Each side of a toy astronaut's helmet has a round opening to be closed by a cap that looks like an earphone and stands out from the white helmet. The helmet is made in a front and a rear half, which meet on a plane through the opening's axis, so the cap can be laid in before they close.

Measured outwards from the helmet's middle plane: the opening is 20.2 mm across and its outer rim lies at 23 mm. Inside it a groove of 22.8 mm diameter runs from 19.25 to 20.75 mm, slightly narrower at front and back. The helmet is hollow behind.

The cap doesn't move or carry anything. It must not come out under the toy standard's 90 N pull, and should offer little to grip. We need 200,000 a year, two per toy.

A cap that is trapped when the helmet closes needs no screw, glue or snap. So this is a shallow dome, 20 mm across, with a flange 0.8 mm wide and 1.2 mm thick that lies in the groove.

Pulled with 90 N, the flange bears on a ring about 0.7 mm wide, some 46 mm², at 2 MPa. The dome stands only 1.8 mm proud of the helmet's rim, which leaves fingers little to hold.

It is injection moulded in grey ABS, coloured through, so it isn't painted. The wall is about 1.4 mm throughout to avoid sinks. The gate sits on the flange's edge, where the groove leaves 0.6 mm all round for its stub. The shape is round, so one mould serves both sides and the cap can go in at any angle.

CAD program (build123d, mm):

```python
"""Ear disc. z points outwards from the flange's inner face, which lies 19.4 from the helmet's middle plane."""

from build123d import *

EAR_D, EAR_RIM_X, EAR_TIP_X, EAR_FLANGE_X, EAR_FLANGE = 20, 23, 24.8, 19.4, 0.8

r, rim, tip = EAR_D / 2, EAR_RIM_X - EAR_FLANGE_X, EAR_TIP_X - EAR_FLANGE_X
with BuildPart() as ear:
    with BuildSketch(Plane.XZ):
        with BuildLine():
            outer = TangentArc((0, tip), (r - 0.1, rim), tangent=(1, 0))
            inner = TangentArc((0, tip - 1.4), (r - 1.5, rim - 1), tangent=(1, 0))
            Polyline(outer @ 1, (r, 1.2), (r + EAR_FLANGE, 1.2), (r + EAR_FLANGE, 0), (r - 1.4, 0), inner @ 1)
            Line(outer @ 0, inner @ 0)
        make_face()
    revolve(axis=Axis.Z)

result = ear.part
```
